A microscope focuses by lifting a carrier with its objectives. A pinion on the focus shaft drives this toothed bar, which is screwed to the side of the carrier.

Measured from the pinion's axis, with the carrier at its zero position:

- Pinion: steel, module 0.6, 24 teeth, 20° pressure angle, 12 mm wide. The bar stands behind it.
- Carrier: a flat face square to the pinion's axis, 2 mm inside one end of the pinion, with two M3 threads 13.6 mm behind the axis, one 10 mm below it and one 13 mm above.
- Travel: 4.5 mm up and 10.5 mm down.
- The depth of mesh must be adjustable at assembly.
- Load: about 10 N in use. A knob forced against its stop puts 2 N m on the pinion.
- Dry room, light grease, 3,000 a year.

At the stop the teeth see 2 N m / 7.2 mm = 278 N. If one tooth takes it all at its tip, the lever to the root is 1.35 mm and the root is 1.43 mm thick. Over 8 mm of width that gives 278 × 1.35 / (8 × 1.43² / 6) = 138 MPa, about half the yield of half-hard brass. Brass also runs well against a steel pinion and cuts cleanly, so the bar is sawn from brass flat and its teeth are milled with a form cutter.

Travel moves the point of mesh from 4.5 mm below the zero point to 10.5 mm above it. The bar reaches from 13.5 mm below to 16.5 mm above, 30 mm in all, so at least 6 mm of teeth remain beyond either end.

The two holes are 4 mm wide for M3 screws. Their 0.5 mm of play all round lets the bar be pushed into mesh and clamped. It is 11 mm deep, which leaves 3.6 mm between the holes and the tooth roots.

The part in FreeCAD (millimetres):

```python
"""Rack. The pinion's axis runs along x at y = FOCUS_Y, z = FOCUS_Z; y points to the back and z up."""

from math import pi, radians, tan

import FreeCAD as App
import Part
from FreeCAD import Vector

X = Vector(1, 0, 0)

FOCUS_Y = -95.6
FOCUS_Z = 62.5
CARRIER_X = -26
CARRIER_T = 8
RACK_MODULE, PINION_TEETH, RACK_W, RACK_BACK, RACK_Z = 0.6, 24, 8, -78, (49, 79)
RACK_Y, RACK_SCREWS = FOCUS_Y + RACK_MODULE * PINION_TEETH / 2, [(-82, 52.5), (-82, 75.5)]
RACK_X = CARRIER_X + CARRIER_T
BACKLASH = 0.06


def brick(xs, ys, zs):
    return Part.makeBox(xs[1] - xs[0], ys[1] - ys[0], zs[1] - zs[0], Vector(xs[0], ys[0], zs[0]))


def rod(at, along, d, length):
    return Part.makeCylinder(d / 2, length, at, along)


RACK_HOLES = [rod(Vector(RACK_X, y, z), X, 4, RACK_W) for y, z in RACK_SCREWS]  # their play sets the mesh

m, slope = RACK_MODULE, tan(radians(20))
half = lambda depth: pi * m / 4 + BACKLASH / 2 - depth * slope
part = brick((RACK_X, RACK_X + RACK_W), (RACK_Y - m, RACK_BACK), RACK_Z)

gaps = []
for k in range(-8, 10):
    z = FOCUS_Z + k * pi * m
    corners = [(-m, -half(-m)), (1.25 * m, -half(1.25 * m)), (1.25 * m, half(1.25 * m)), (-m, half(-m))]
    points = [Vector(RACK_X, RACK_Y + dy, z + dz) for dy, dz in corners]
    gaps.append(Part.Face(Part.makePolygon(points + points[:1])).extrude(X * RACK_W))

result = part.cut(gaps).cut(RACK_HOLES)
Part.show(result)
```
